Design the field coil for one pole of a brushless exciter. Eight coils in series magnetise it, and each must give 700 ampere-turns from a regulator that supplies 2 A continuously. The yearly need is 4,800.

Heights are measured from the shaft's axis along the pole, widths from the pole's centre line.
- Pole body with its insulation: 31 mm wide. The iron is 40 mm long, and the insulation stands out 2 mm at each end.
- Pole shoe: 50 mm wide. Its insulated back is at 96.5 mm, and the insulation has a small bend radius in the corner against the pole.
- Insulated outer ring: at 120 mm beside the pole, falling to 117 mm at 27.5 mm out.
- End bracket: 24 mm beyond the iron on one side.

The pole and its shoe are one piece. The coil does not move. It is cooled by passing air and varnished after winding.

At 2 A, 700 ampere-turns take 350 turns. Enamelled copper wire of 0.71 mm has 0.396 mm², so it carries 2 / 0.396 = 5 A/mm².

The coil's section is 12 mm wide and 20 mm high. Bare copper fills 350 × 0.396 / 240 = 58% of it, which leaves room for enamel and imperfect layers. The height runs from 96.5 to 116.5 mm. One more millimetre would press the outer corner into the insulated ring.

The opening is 48 × 31 mm. Lengthwise it leaves 2 mm beyond the insulation at each end, so the turns do not crush its edges. The coil then ends 16 mm past the iron, 8 mm short of the bracket. The lower inside edge is relieved by 0.5 mm for the bend in the insulation.

A finished coil with a 31 mm opening cannot pass the 50 mm shoe, so it is wound in place, through the windows beside the pole. The wire's pull would draw the end turns in against the insulation's edges, so a removable block at each end of the pole holds them 4 mm off the iron. The blocks come out once the turns are tied, before varnishing.

The model, in build123d:

```python
"""Exciter coil. Its ends stand clear of the pole, beyond the liners' cuffs."""

import math
from build123d import *

POLE_LINER_T = 0.5
EXCITER_X = (-682, -642)
EXCITER_POLE_W = 30
EXCITER_SHOE_R = 96
EXCITER_COIL = (12, 20)
EXCITER_CUFF = 2
EXCITER_COIL_R = (EXCITER_SHOE_R + POLE_LINER_T, EXCITER_SHOE_R + POLE_LINER_T + EXCITER_COIL[1])
CUT = Mode.SUBTRACT
WAYS = {"x": Vector(1, 0, 0), "y": Vector(0, 1, 0), "z": Vector(0, 0, 1)}


def about(middle, size):
    return (middle - size / 2, middle + size / 2)


def grown(span, by):
    return (span[0] - by, span[1] + by)


def outline(points):
    corners = []
    for before, here, after in zip([points[-1], *points], points, [*points[1:], points[0]]):
        at, radius = Vector(*here[:2]), here[2] if len(here) > 2 else 0
        if radius:
            back, on = ((Vector(*p[:2]) - at).normalized() for p in (before, after))
            half = math.radians(back.get_angle(on)) / 2
            corners.append((at + back * (radius / math.tan(half)), at + (back + on).normalized() * (radius / math.sin(half) - radius), at + on * (radius / math.tan(half))))
        else:
            corners.append((at,))
    with BuildSketch() as sketch:
        with BuildLine():
            for corner, following in zip(corners, [*corners[1:], corners[0]]):
                if len(corner) == 3:
                    ThreePointArc(*corner)
                if (corner[-1] - following[0]).length > 1e-6:
                    Line(corner[-1], following[0])
        make_face()
    return sketch.sketch


def oblong(u, v, radius=0):
    return outline([(u[0], v[0], radius), (u[1], v[0], radius), (u[1], v[1], radius), (u[0], v[1], radius)])


def prism(sketch, axis, span, mode=Mode.ADD):
    plane, way = ({"x": Plane.YZ, "y": Plane.XZ, "z": Plane.XY}[axis], WAYS[axis]) if isinstance(axis, str) else (axis, axis.z_dir)
    extrude(sketch.moved(Pos(way * min(span)) * plane.location), amount=max(span) - min(span), dir=way, mode=mode)


eye, (foot, top) = (grown(EXCITER_X, EXCITER_CUFF + 2), about(0, EXCITER_POLE_W + 2 * POLE_LINER_T)), EXCITER_COIL_R
ring = lambda build: oblong(grown(eye[0], build), grown(eye[1], build), 2 + build)
with BuildPart() as part:
    prism(ring(EXCITER_COIL[0]), "z", EXCITER_COIL_R)
    loft([ring(build).moved(Pos(0, 0, z)) for build, z in ((0.5, foot), (0, foot + 0.5), (0, top))], ruled=True, mode=CUT)

result = part.part
```
